- Carries and drives one walking wheel of an outdoor cleaning robot, from inside a sealed gearbox.
- Datum: the gearbox plate's inner face, counting outward to the wheel.
- In the plate, from 0 to 7 mm behind the face: a bearing of 15 x 28 x 7.
- In the case, from 16.4 to 25.4: a bearing of 15 x 32 x 9. The case must slide over it when closed. Behind it runs a lip seal for 15 mm, up to 33.4.
- Gear: 12 mm wide with a 2 mm boss against the plate's bearing, 15 mm bore, 5 mm key.
- Wheel hub: 32 mm long, its middle at 54, 15 mm bore, 5 mm key 20 long. It must come off outward without opening the gearbox.
- Loads: 11 N m, and 200 N on the wheel. At most 80 rpm.
- 600 a year.

Both bearings, the seal and both bores are 15 mm, so the shaft is nearly plain: 80 mm long, turned from both ends, with its keyways milled. I choose stainless 303 because the wheel end stands in dust and rain, and this grade cuts freely.

A 19 mm collar from 14 to 16.1 mm locates shaft and gear. The gear sits between it and the plate's bearing, and 0.3 mm is left to the case bearing, so the two bearings never clamp each other.

From 35 mm outward the shaft is 0.03 smaller, which lets the wheel slide by hand. Two circlip grooves hold the hub. With the outer clip out, the wheel comes off and the gearbox stays shut.

The wheel's load acts 33 mm outside the case bearing: 200 x 33 = 6.6 N m, or 20 MPa. The shorter gear key is the harder case. With 11 N m it presses on its keyway with 1,470 N over 7 x 3 mm, 70 MPa, which the steel takes.

CAD program (build123d, mm):

```python
"""Near shaft. z = 0 is the gearbox plate's inner face, and the wheel lies toward -z: the brief's 54 is z = -54.

The sizes for line shaft, coupling and brush serve other shafts that share this code, and cut nothing here.
"""

from build123d import *

GEAR_PLATES = (124, 4013)  # the faces that the gear cases close on
KEY = 5
KEY_DEPTH = 3
CLIP_GROOVE = 14.3
CLIP_SLOT = 1.1
LEAD_IN = 0.5
BEARINGS = {"6902": (15, 28, 7, 19.2), "6002": (15, 32, 9, 20.4), "6000": (10, 26, 8, 15.1)}  # bore, outside, width, inner ring
SEAT_L = BEARINGS["6902"][2]
GEAR_W = 12
GEAR_BOSS = 2
SHAFT_D, COLLAR_D, SLIP, SHAFT_FLOAT = 15, 19, 0.03, 0.3
GASKET_GAP = 0.4
CASE_ROOM = 16
CASE_FLOOR = GASKET_GAP + CASE_ROOM  # from the plate
HUB_L = 32
HUB_KEY_L = 20
WHEEL_OFF = 54  # middle of an end wheel from its gear plate
SHAFT_END = 3  # beyond a hub
LINE_XS = (165, 2063)
LINE_PIN_IN = 14
LINE_GRIP = 28
LINE_PLAY = 0.2
LINE_SLOT = (11, 5.2)  # in the lower shaft and the coupling: each tube may be 3 long or short, and grow in the sun
SPIGOT_L = 10
PLUG_NOSE_L = 16
TONGUE_T = 8
TONGUE_L = 16
BRUSH_PIN_HOLE = 6.1
TONGUE_SLOT = 7.4  # lets the brush grow in the sun
TONGUE_PIN = PLUG_NOSE_L / 2 + 1  # from the tongue's root
UP = (Align.CENTER, Align.CENTER, Align.MIN)
SIDES = (-1, 1)


def turned(profile):
    """Half section (radius, z), ready to revolve about z."""
    with BuildSketch(Plane.XZ) as half:
        with BuildLine():
            Polyline(*profile, close=True)
        make_face()
    return half.sketch


def ring(outside, bore, length, edge=0):
    with BuildPart() as part:
        Cylinder(outside / 2, length, align=UP)
        if edge:
            chamfer(part.edges().filter_by(GeomType.CIRCLE), edge)
        Hole(bore / 2)
    return part.part


def stepped(*steps):
    """Profile of a shaft from its steps (diameter, from, to), chamfered at both ends."""
    profile = [point for d, a, b in steps for point in ((d / 2, a), (d / 2, b))]
    (r0, z0), (r1, z1) = profile[0], profile[-1]
    return [(0, z0), (r0 - LEAD_IN, z0), (r0, z0 + LEAD_IN), *profile[1:-1], (r1, z1 - LEAD_IN), (r1 - LEAD_IN, z1), (0, z1)]


def shaft(profile, grooves=(), keyways=(), cross_holes=(), cross_threads=(), slots=(), tongues=()):
    """grooves: where each circlip groove starts; keyways: middle and length; cross holes and threads: place and diameter; slots: middle; tongues: root and way."""
    with BuildPart() as part:
        revolve(turned(profile), Axis.Z)
        for z in grooves:
            with Locations((0, 0, z)):
                add(ring(2 * SHAFT_D, CLIP_GROOVE, CLIP_SLOT), mode=Mode.SUBTRACT)
        for z, length in keyways:
            with BuildSketch(Plane.YZ.offset(SHAFT_D / 2 - KEY_DEPTH)):
                with Locations((0, z)):
                    SlotOverall(length, KEY, rotation=90)
            extrude(amount=KEY, mode=Mode.SUBTRACT)
        for z, d in (*cross_holes, *cross_threads):
            with Locations(Location((0, 0, z), (0, 90, 0))):
                Hole(d / 2)
        for z in slots:
            with BuildSketch(Plane.YZ):
                with Locations((0, z)):
                    SlotOverall(*LINE_SLOT, rotation=90)
            extrude(amount=SHAFT_D, both=True, mode=Mode.SUBTRACT)
        for root, way in tongues:
            with Locations(*[(side * (TONGUE_T + SHAFT_D) / 2, 0, root + way * TONGUE_L) for side in SIDES]):
                Box(SHAFT_D, 2 * SHAFT_D, 2 * TONGUE_L, mode=Mode.SUBTRACT)
            with BuildSketch(Plane.YZ):
                with Locations((0, root + way * TONGUE_PIN)):
                    SlotOverall(TONGUE_SLOT, BRUSH_PIN_HOLE, rotation=90)
            extrude(amount=TONGUE_T, both=True, mode=Mode.SUBTRACT)
    return part.part


def hub_grooves(middle):
    return [middle - HUB_L / 2 - CLIP_SLOT, middle + HUB_L / 2]


GEAR_FACE = -GEAR_BOSS - GEAR_W  # shafts count from the face of their gear plate
GEAR_KEYWAY = (GEAR_FACE + GEAR_W / 2 + 1, GEAR_W)
COLLAR = (COLLAR_D, SHAFT_FLOAT - CASE_FLOOR, GEAR_FACE)
LINE_END_D = SHAFT_D - LINE_PLAY
HUB_FACE = -WHEEL_OFF - HUB_L / 2  # the lower one


def wheel_shaft(line=0):
    """Sizes of a gearbox shaft; line: the line shaft joins it above (1), or below (-1), where the coupling holds the wheel on."""
    out, seal = HUB_FACE - (SPIGOT_L if line < 0 else SHAFT_END), HUB_FACE + HUB_L + SHAFT_END
    steps, joint = [(SHAFT_D - SLIP, out, seal), (SHAFT_D, seal, COLLAR[1]), COLLAR, (SHAFT_D, GEAR_FACE, SEAT_L)], {}
    if line > 0:
        mouth = LINE_XS[0] - GEAR_PLATES[0]
        steps, joint = [*steps, (LINE_END_D, SEAT_L, mouth + LINE_GRIP)], {"slots": [mouth + LINE_PIN_IN]}
    if line < 0:
        joint = {"cross_threads": [(HUB_FACE - SPIGOT_L / 2, 5)]}
    return dict(profile=stepped(*steps), grooves=hub_grooves(-WHEEL_OFF)[line < 0:], keyways=[(-WHEEL_OFF, HUB_KEY_L), GEAR_KEYWAY], **joint)


result = shaft(**wheel_shaft())
```
